Two of these carry the rubber tyres of a robot vacuum; we need 200,000 a year. Each takes 10 N of load and up to 0.5 N m when the robot climbs a sill.

Measure along the axle from the tyre's free side face. The tyre is 16 mm wide. Its inside is 28 mm in radius, with a lip 1.3 mm wide at each side that reaches in to 25.3 mm. From each lip six keys stand inward by 1 mm, 3 mm wide and 5 mm long.

The drive ends in a 5.5 mm square, its corners rounded to 0.9 mm, between 4.0 and 10.2 mm, with a hole for a 2.9 mm thread-forming screw from the free side. Behind it a fixed bearing boss, 15 mm across, ends at 10.5 mm.

The screw's head must not stand proud. Wet floors and grit are normal.

The torque passes from the square to the tyre's keys, so those two fits shape the part. The socket is 5.65 mm wide and takes 6.1 mm of the square's length. The square's rounded corners leave flats of 5.5 − 2 × 0.9 = 3.7 mm, and half of each flat bears. The mean pressure there is about 2 × 500/(3.7² × 6.1) = 12 MPa at peak torque, which moulded ABS bears, as it yields at about 40 MPa.

The rim is 28 mm in radius between the tyre's lips, with six slots from each side for the keys. The tyre is stretched on and cannot creep round under peak torque.

A solid wheel would sink and cool slowly. Instead a 2.5 mm disc closes the free side, the rim is about 2 mm thick, and six ribs of 1.5 mm tie it to the middle. The ribs end 9 mm from the face, 1.5 mm short of the bearing boss. The drive side stays open, so the core forms ribs and rim in one straight pull.

The screw's head sinks into a 7 mm recess, over 1.5 mm of material that it clamps against the square.

The model, in CadQuery:

```python
"""Wheel hub. The axle is z: the tyre's free side face lies at z = -17, and the drive comes from +z."""

import math
import cadquery as cq

CASING = 2.5  # thickness of the disc
DRAFT = 0.6  # degrees
COVE, SMALL_COVE = 1.2, 0.8  # inside corners, half the wall: of walls of 2 to 2.5, and of thinner ones
SIDES = (1, -1)  # the way the key slots run from the free side, and from the drive side
CASE_WALL = 1.5
SQUARE, SQUARE_Z = 5.5, (-13, -6.8)
HUB_FACE, HUB_HOLE = -17, 3.2
TYRE_W = 16
RIM_R = 28
TYRE_LIP_R, TYRE_LIP = 25.3, 1.3
TYRE_KEY, TYRE_KEYS = (1, 3, 5), 6  # depth, width, length


def outline(points):
    """A polygon; a third number rounds a corner to that radius."""
    corners = [p[:2] for p in points]
    sketch = cq.Sketch().polygon(corners + corners[:1])
    for p in points:
        if len(p) > 2:
            corner = cq.selectors.NearestToPointSelector((p[0], p[1], 0))
            sketch = sketch.reset().vertices(corner).fillet(p[2])
    return sketch.reset()


def turned(profile):
    """A profile of (radius, height) revolved about the axle."""
    return cq.Workplane("XZ").placeSketch(outline(profile)).revolve(360, (0, 0, 0), (0, 1, 0))


def level(z):
    return cq.Workplane("XY", origin=(0, 0, z))


def hub_socket(hub):
    """The socket for the drive's square, and the screw hole."""
    top = SQUARE_Z[1] + 0.1
    square = cq.Sketch().rect(SQUARE + 0.15, SQUARE + 0.15).vertices().fillet(0.8).reset()
    socket = level(top).placeSketch(square).extrude(SQUARE_Z[0] - top, taper=DRAFT)
    screw_hole = level(HUB_FACE).circle(HUB_HOLE / 2).extrude(SQUARE_Z[0] + 1 - HUB_FACE)
    return hub.cut(socket).cut(screw_hole)


def make_wheel_hub():
    low, high = HUB_FACE + TYRE_LIP, HUB_FACE + TYRE_W - TYRE_LIP
    hub = turned([
        (0, HUB_FACE),
        (TYRE_LIP_R - 0.1, HUB_FACE, 0.6),
        (TYRE_LIP_R - 0.1, low),
        (RIM_R - 0.06, low),
        (RIM_R, low + 4),
        (RIM_R, high - 4),
        (RIM_R - 0.06, high),
        (RIM_R - 2.1, high),
        (RIM_R - 2.3, low + 2, COVE),
        (TYRE_LIP_R - 2, low + 2, 2),
        (TYRE_LIP_R - 3, HUB_FACE + CASING, COVE),
        (5.4, HUB_FACE + CASING, COVE),
        (5.2, SQUARE_Z[1] - 0.1),
        (0, SQUARE_Z[1] - 0.1),
    ])

    # ribs
    rib_start, rib_end = 5, RIM_R - 1
    ribs = (
        level(HUB_FACE + 1.5)
        .polarArray((rib_start + rib_end) / 2, 0, 360, 6)
        .rect(rib_end - rib_start, 1.5)
        .extrude(7.5, taper=DRAFT)
    )

    def at_rib_foot(edge):
        """Along a rib's sides, inside the rim and below the rib's top."""
        c = edge.Center()
        return low + 0.1 < c.z < HUB_FACE + 8.9 and math.hypot(c.x, c.y) < RIM_R - 1

    hub = hub.union(ribs).edges("not %CIRCLE").filter(at_rib_foot).fillet(SMALL_COVE)

    # take the tyre's keys
    depth, width, length = TYRE_KEY
    slot_start, slot_end = RIM_R - depth - 0.05, RIM_R + 1
    for edge, s in zip((low, high), SIDES):
        slots = (
            level(edge - s * 0.01)
            .polarArray((slot_start + slot_end) / 2, 0, 360, TYRE_KEYS)
            .rect(slot_end - slot_start, width + 0.1)
            .extrude(s * (length + 0.11), taper=DRAFT)
        )
        hub = hub.cut(slots)

    hub = hub.cut(turned([(20, HUB_FACE - 0.1), (20.3, HUB_FACE + 0.4), (21, HUB_FACE + 0.4), (21.3, HUB_FACE - 0.1)]))
    hub = hub_socket(hub)

    height = SQUARE_Z[0] - CASE_WALL - (HUB_FACE - 0.1)
    recess = cq.Solid.makeCone(
        3.5, 3.5 - height * math.tan(math.radians(3)), height, cq.Vector(0, 0, HUB_FACE - 0.1)
    )
    return hub.cut(cq.Workplane(obj=recess))


result = make_wheel_hub()
```
